The foremost skin of a flooded underwater vehicle. It closes the bow over a forward sonar and carries no sea pressure.

Requirements, with x forward from the seam behind it:
- At the seam, meet a rounded-square hull 1,103 mm across, with flats 410 mm wide and sides leaning in at 31 degrees. Leave a 4 mm gap centred on the seam. The skin behind it is 11.5 mm thick and lies on the same tabs.
- Close to a blunt tip at x = 345.
- Seat on the tabs of an aluminium rib, 12 mm under the hull's outer face. M8 threads stand square to the skin, on axes that cross the hull's outer face at x = 22: 100 mm either side of centre on top and bottom, 150 mm on the flanks.
- Clear a sonar reaching x = 72, within 200 mm of the axis, and a locator reaching x = 102, within 360 mm of it.
- Let the sonar look ahead through the cap.
- Stand 9 kPa of stream pressure, seawater at 2 °C and full sun on deck.
- Leave the outside smooth.
- 24 a year.

A double-curved dome at 24 a year suits thermoforming: one open tool and no die. ASA stands sun and seawater. The sides already lean 31 degrees at the rim, so the cap leaves its tool without added draft.

The wall is 12.5 mm. Its inner face keeps the rib's 12 mm line, so the extra half millimetre stands outside. The skin behind the seam is half a millimetre under the hull's line, so the cap stands 1 mm proud of it, in a step that faces aft. A countersink for an M8 head is about 4.7 mm deep, which leaves nearly 8 mm of plastic under the head.

Eight flush screws, each square to the surface, hold the cap in a single row near its after edge. ASA moves about 3 mm a metre against the frame, and with one row the 0.34 m dome is free to grow forward by 1 mm. The rim stops 2 mm ahead of the seam line, its half of the gap.

The inside is left plain, without ribs, and the dome stands well clear of the sonar and locator.

The sonar looks ahead through the full 12.5 mm of ASA, and what that takes from its range is not yet known. Measure it in a tank, through a piece of ASA this thick and at the sonar's own frequency, before the tool is ordered. If the loss is too great, the cap needs a thinner window ahead of the sonar.

CAD program (CadQuery, mm):

```python
"""Nose cap. x runs forward from the after end of the vehicle's propeller duct, so the seam, the brief's x = 0, is at X_CAP = 11490; z is up."""

import math
from itertools import pairwise
import cadquery as cq

HALF = 950
X_CONE = 1490
X_TAIL = 3260
X_BAY_AFT = 5360
X_BAY_FORE = 8400
X_BOW = 10030
X_NOSE = 10580
X_CAP = 11490
X_TIP = 11835
X_BAY = (X_BAY_AFT + X_BAY_FORE) / 2
LEAN = [(280, -5), (900, -18), (1250, -23), (1440, -17), (1550, -17), (1900, -14), (2700, -12.5), (3200, -7.5), (3320, -7.5), (4100, -1.5), (4900, 0),
        (X_BOW, 0), (10530, 6), (10630, 6), (11150, 29), (11430, 31), (11540, 31), (X_TIP, 90)]  # station, degrees
FLAT = [(280, 2), (1000, 8), (X_CONE, 50), (2300, 215), (X_TAIL, 420), (4100, 590), (4900, 680), (X_BOW, 680), (X_NOSE, 625), (11150, 400),
        (X_CAP, 205), (X_TIP, 0)]  # station, half the width of a flat
SKIN, CAP_SKIN = 12, 12.5
SEAM = 4
TOP, STARBOARD, BOTTOM, PORT = range(4)
SCREW, SCREW_HOLE = 8, 9
SINK = 2.24
SUNK = 0.2


def sin(degrees):
    return math.sin(math.radians(degrees))


def cos(degrees):
    return math.cos(math.radians(degrees))


def tan(degrees):
    return math.tan(math.radians(degrees))


def spaced(first, last, step):
    count = max(1, round(abs(last - first) / step))
    return [first + (last - first) * k / count for k in range(count + 1)]


def faired(rows, x, column=1):
    """A fair curve through the rows that never overshoots them."""
    rates = [(b[column] - a[column]) / (b[0] - a[0]) for a, b in pairwise(rows)]
    slopes = [rates[0], *(2 * p * q / (p + q) if p * q > 0 else 0 for p, q in pairwise(rates)), rates[-1]]
    k = sum(row[0] < x for row in rows[1:-1])
    step = rows[k + 1][0] - rows[k][0]
    t = (x - rows[k][0]) / step
    return ((1 + 2 * t) * rows[k][column] + t * step * slopes[k]) * (1 - t) ** 2 + ((3 - 2 * t) * rows[k + 1][column] + (t - 1) * step * slopes[k + 1]) * t * t


def lean(x):
    k = sum(station < x for station, _ in LEAN[1:-1])
    (x0, a0), (x1, a1) = LEAN[k:k + 2]
    return math.degrees(math.asin(sin(a0) + (sin(a1) - sin(a0)) * (x - x0) / (x1 - x0)))


def half_size(x):
    low, high = sorted((x, X_BAY))
    stations = [low, *(s for s, _ in LEAN if low < s < high), high]
    return HALF - sum(abs((b - a) * tan((lean(a) + lean(b)) / 2)) for a, b in pairwise(stations))


def on_skin(x, k, v):
    """The place of a flush screw on side k, v off the middle of its flat."""
    normal = (half_size(x - 1) - half_size(x + 1), 0, 2)
    side = cq.Location((0, 0, 0), (1, 0, 0), 90 * k)
    return side * cq.Plane(origin=(x, v, half_size(x)), normal=normal).location * cq.Location((0, 0, CAP_SKIN - SKIN))


def rounded_square(half, flat):
    return cq.Sketch().rect(2 * half, 2 * half).vertices().fillet(half - flat)


def hull_body(depth):
    """The hull that deep under its outer skin, running a little past the seam; at the tip it ends about 1 mm short, in a small flat."""
    run = 45 + depth
    x0, a0 = LEAN[-2]
    stations = spaced(X_CAP - run, x0, 26)[:-1] + [x0 + (X_TIP - x0) * (sin(a) - sin(a0)) / (1 - sin(a0)) for a in spaced(a0, 86, 5)]
    sections = [
        rounded_square(half_size(x) - depth * cos(lean(x)), faired(FLAT, x)).moved(cq.Location((0, 0, x - depth * sin(lean(x)))))
        for x in stations
    ]
    return cq.Workplane("YZ").placeSketch(*sections).loft()


def drill_shape(d, depth, sink):
    lead = 1 + d / 5
    return (
        cq.Workplane("XZ")
        .polyline([(0, lead), (sink / 2 + lead, lead), (d / 2, (d - sink) / 2), (d / 2, -depth), (0, -depth - 0.3 * d)])
        .close()
        .revolve(360, (0, 0, 0), (0, 1, 0))
    )


FAR = 2 * HALF

panel = hull_body(SKIN - CAP_SKIN).cut(hull_body(SKIN))
panel = panel.intersect(
    cq.Workplane("YZ", origin=(X_CAP + SEAM / 2, 0, 0)).rect(2 * FAR, 2 * FAR).extrude(X_TIP - X_CAP)
)

# ISO 10642 heads, a little under the face
screw_hole = drill_shape(SCREW_HOLE, SKIN + 2, round(SINK * SCREW + 2 * SUNK, 2)).val()
for sides, offset in (((TOP, BOTTOM), 100), ((STARBOARD, PORT), 150)):
    for k in sides:
        for v in (-offset, offset):
            panel = panel.cut(cq.Workplane(obj=screw_hole.moved(on_skin(X_CAP + 22, k, v))))

result = panel
```
